- Lies in a serving robot's tray and keeps crockery from sliding and rattling.
- The tray's flat ABS floor is 419 x 508 mm inside its rim, with 57 mm corners. A hand notch in the middle of the front edge is 140 mm wide at its mouth, 98 mm at its end and 40 mm deep.
- The rim is only 4 mm high at the front and rear.
- Four flush screw heads in the floor should be covered, yet stay within reach.
- Up to 10 kg of dishes, some at 90 °C. The robot brakes at up to 2.5 m/s² when lightly laden.
- Food and grease get on it; staff take it out to wash it.
- 8,000 a year.

Braking at 2.5 m/s² asks for a grip of 2.5 / 9.81 = 0.25. Clean silicone gives well over that, stands the hot plates and can go into the dishwasher. Grease can take the grip below 0.25, and a plate may then slide when the robot brakes hard, so staff must wipe a greasy pad before they load it again. Foam would soak up grease, and a hard mat would rattle.

The pad is flat, so it is die-cut from 2 mm sheet, with no mould to pay for. At 2 mm it lies down by its own weight and stays below the 4 mm rim at front and rear. Only 2 mm of that rim is left above it, which may check a creeping plate but can't be relied on to stop a sliding one.

Its outline follows the tray's floor with about 3 mm of play all round, 413 x 502 mm, and includes the hand notch. The rim then holds it in place without glue, so it lifts out for washing. There are no holes: it covers the screw heads and gives one smooth face to wipe.

The play is there for hot plates. Silicone grows by about 0.3 mm per metre and kelvin, so a pad that they warm by 30 K gets 502 x 0.0003 x 30 = 4.5 mm longer, and has 508 - 502 = 6 mm of room. A closer fit, with 0.6 mm all round, would leave it only 1.2 mm, and it would ripple under the crockery. Even when it lies against one side of the rim, the pad still covers the screw heads.

The model, in CadQuery:

```python
"""Tray pad."""

import cadquery as cq

TRAY_W = 426
TRAY_D = 515
TRAY_R = 60
PAD_T = 2
NOTCH_W, NOTCH_D, NOTCH_R = 126, 40, 20  # in the front edge, for a hand to take a serving tray

inset = 6.5  # 3 mm of play all round, as hot plates make the silicone grow
w, d, notch = TRAY_W / 2 - inset, TRAY_D / 2 - inset, NOTCH_W / 2 + 0.6 * inset

# right half, rear to front: x, y, corner radius
right = [
    (w, -d, TRAY_R - inset),
    (w, d, TRAY_R - inset),
    (notch + 5, d, NOTCH_R - inset),
    (notch - 16, d - NOTCH_D, NOTCH_R + inset),
]
corners = right + [(-x, y, r) for x, y, r in reversed(right)]

pad = cq.Workplane("XY").polyline([(x, y) for x, y, r in corners]).close().extrude(PAD_T)
for x, y, r in corners:
    pad = pad.edges(cq.selectors.NearestToPointSelector((x, y, PAD_T / 2))).fillet(r)

result = pad
```
